Two power leads and two water hoses from a furnace enter the cabinet through one aluminium hood. A clamp in two halves fills the hood's mouth and grips them. This is the lower half.

Origin: midway between the leads, on the level where the halves meet.
- Hood: the mouth is 240 x 140 mm inside, centred on the origin.
- Leads: at x = ±60 mm, about 50 mm across, in split rubber sleeves of 60 mm. Their lugs are bolted on before the clamp closes. They carry 1,000 A at 1 kHz and up to 2,500 V.
- Hoses: 20 mm, in grommets for a 30 mm hole, both below the leads.
- Sleeves and grommets fit a wall 30 mm thick.
- Upper half: M8 bolts come down through it at x = ±105 mm and reach 25 mm below the joint.
- Sealing: the clamp is bedded in silicone in the hood's mouth.

The outside is hosed down, and the entry must keep out water and conducting dust. There are two furnaces to a cabinet, so 120 a year.

A metal clamp would ring each lead separately, and at 1 kHz the field of 1,000 A would heat it. G10 glass laminate doesn't conduct, stands wet and is stiff enough to squeeze the sleeves.

The leads already have their lugs on, so they can't be threaded through holes. They are laid into two half-round seats of 60 mm in the top edge. The hoses go through whole 30 mm holes at x = ±20 mm, 45 mm down. That leaves 15 mm of laminate to the lead seats and 10 mm between the two holes.

The block is routed from 30 mm sheet to suit the sleeves and grommets. It measures 239.5 x 69.5 mm, half a millimetre under the mouth's width and half height, so that it slides in. The silicone fills that gap. It must also be spread on the joint between the halves, because two bare laminate faces don't keep water out.

The M8 threads are tapped into the edge, between the layers, where laminate is weakest. I make them 28 mm deep so that all 25 mm of each bolt's end is gripped.

The part in OpenSCAD (millimetres):

```openscad
// Lower cleat.

$fn = 96;

HOOD = [250, 150, 250];
HOOD_T = 5;
CLEAT = [HOOD[0] - 2 * HOOD_T - 0.5, HOOD[1] / 2 - HOOD_T, 30];  // half of the leads' clamp
CLEAT_BOLTS = [[-105, 0], [105, 0]];
SLEEVE_D = 60;
HOSE_ENTRIES = [[-20, -45], [20, -45]];  // for the water of the two cooled leads
HOSE_ENTRY_D = 30;
OUT_X = 60;
PITCH = 1.25;  // M8
TAP_DRILL = 6.8;
eps = 0.01;

// Extrudes a rectangle, with corners of radius r.
module slab(size, span, r) {
    linear_extrude(span, center = true)
        offset(r = r)
            square([size[0] - 2 * r, size[1] - 2 * r], center = true);
}

module holes(d, at) {
    for (p = at)
        translate(p)
            cylinder(d = d, h = CLEAT[2] + 2 * eps, center = true);
}

// A blind hole that ends in the drill's point.
module drilled(d, depth) {
    rotate_extrude()
        polygon([[0, -eps], [d / 2, -eps], [d / 2, depth], [0, depth + 0.3 * d]]);
}

// A blind thread, drilled two pitches deeper.
module tapped(d, depth) {
    translate([0, 0, -eps])
        cylinder(d = d, h = depth + eps);
    drilled(TAP_DRILL, depth + 2 * PITCH);
}

// Origin between the leads, on the parting face.
module lead_cleat(height) {
    difference() {
        translate([0, -height / 2, 0])
            slab([CLEAT[0], height], CLEAT[2], 1);
        holes(SLEEVE_D, [[-OUT_X, 0], [OUT_X, 0]]);
    }
}

difference() {
    lead_cleat(CLEAT[1] - 0.5);
    holes(HOSE_ENTRY_D, HOSE_ENTRIES);
    for (p = CLEAT_BOLTS)
        translate(p)
            rotate([90, 0, 0])
                tapped(8, 28);
}
```
